Behind the lid of our laser engraver lies the bay with the laser tube, which runs at 15 kV. It needs a cover that comes off only with a tool, for changing the tube.

Datum: the top rear edge of the bridge in front of the bay, at mid-width. The bay is open for 740 mm across. It is open on top for 100 mm back to the cabinet's rear face, and down that face to a sill 112 mm lower. The bridge's rear wall has an open slot at each end, 7.6 mm high, centred 10.5 mm down and reaching from 366 to 370 mm out. A tab with an M3 nut stands at mid-width, 100 mm down and 1 mm inside the rear face.

The main lid may be open at the time. It then leans back over the bay at 55°, about 90 mm above the bridge's rear edge. An earth lead needs an M4 stud. 1,500 a year.

A hinged cover would swing up into the open lid, so this one draws off backward. Two tongues in front hook into the bridge's slots and a single M3 screw at the rear holds it, which makes a tool necessary.

It is 1 mm DC01 steel, laser cut, folded and powder coated: a top and a rear wall in one sheet, 737 mm wide, with 1.5 mm of play at each side. Flanges 15 mm deep along both ends stiffen it, and their mitres are welded.

The tongues are part of the side flanges. They are 7 mm high in slots of 7.6 mm, and reach about 9 mm past the bridge's wall, so the front edge can't be lifted. Their tips are chamfered to find the slots.

At the bottom the rear wall turns outward into a 14 mm lip, which the fingers pull. A 4 mm hole in the left flange takes the earth stud. The stud and the flange's inner face around it are masked from the powder coat, so that the lead's terminal sits on bare steel.

The part in CadQuery (millimetres):

```python
"""Tube cover. Two tongues hook into the bridge and one screw holds it. It draws off backward by its lip, also under the open lid.

Drawn in its place in the cabinet: x runs to the right, y to the rear and z up. The datum, the bridge's top rear edge at mid-width, is at (400, 400, 262).
"""

import cadquery as cq

WIDTH = 800
DEPTH = 500
TOP = 262
T = 1
RIM, RETURN = 30, 15
LEDGE = 14
REAR_Z = 150
BRIDGE_REAR = 400
STUD_HOLE = 4
GAP = 1.5
REAR_LOCK, TONGUE, TONGUE_Z = (WIDTH / 2, 162), (12, 7), TOP - 10.5  # the tube cover's screw and tongues
TUBE_COVER_STUD = (RIM + GAP, BRIDGE_REAR + 32, TOP - 9)

left, right, front = RIM + GAP, WIDTH - RIM - GAP, BRIDGE_REAR + 2
low = REAR_Z + T


def edging(plane, origin, length):
    """A straight flange with its outer corner at the origin; the inside radius is one thickness."""
    return (
        cq.Workplane(plane, origin=origin)
        .moveTo(6, 0)
        .lineTo(2 * T, 0)
        .tangentArcPoint((0, -2 * T), relative=False)
        .lineTo(0, -RETURN)
        .lineTo(T, -RETURN)
        .lineTo(T, -2 * T)
        .tangentArcPoint((2 * T, -T), relative=False)
        .lineTo(6, -T)
        .close()
        .extrude(length)
    )


# lip, rear wall and top in one folded sheet
cover = (
    cq.Workplane("YZ", origin=(left + 2 * T, 0, 0))
    .moveTo(DEPTH + LEDGE, low + T)
    .lineTo(DEPTH + T, low + T)
    .tangentArcPoint((DEPTH, low + 2 * T), relative=False)
    .lineTo(DEPTH, TOP - 2 * T)
    .tangentArcPoint((DEPTH - 2 * T, TOP), relative=False)
    .lineTo(front, TOP)
    .lineTo(front, TOP - T)
    .lineTo(DEPTH - 2 * T, TOP - T)
    .tangentArcPoint((DEPTH - T, TOP - 2 * T), relative=False)
    .lineTo(DEPTH - T, low + 2 * T)
    .tangentArcPoint((DEPTH + T, low), relative=False)
    .lineTo(DEPTH + LEDGE, low)
    .close()
    .extrude(right - left - 4 * T)
)

# side flange, mitred where the outline bends
short = 2 * T + 0.45
upright = edging("XY", (left, DEPTH, low + 3 * T), TOP - low - 3 * T - short)
along_top = edging("XZ", (left, DEPTH - short, TOP), DEPTH - short - front)
mitre = cq.Workplane(
    cq.Plane(origin=(left, DEPTH, TOP), xDir=(1, 0, 0), normal=(0, -1, 1))
).box(4 * RETURN, 4 * RETURN, 0.6)

tongue = (
    cq.Workplane("YZ", origin=(left, front - TONGUE[0] / 2, TONGUE_Z))
    .rect(*TONGUE)
    .extrude(T)
    .edges("|X and <Y")
    .chamfer(2)
)

side = upright.union(along_top).cut(mitre).union(tongue)
cover = cover.union(side).union(side.mirror("YZ", (WIDTH / 2, 0, 0)))

# screw hole in the rear wall and stud hole in the left flange
screw_hole = (
    cq.Workplane("XZ", origin=(REAR_LOCK[0], DEPTH, REAR_LOCK[1]))
    .circle(3.4 / 2)
    .extrude(T)
)
stud_hole = cq.Workplane("YZ", origin=TUBE_COVER_STUD).circle(STUD_HOLE / 2).extrude(T)

result = cover.cut(screw_hole).cut(stud_hole)
```
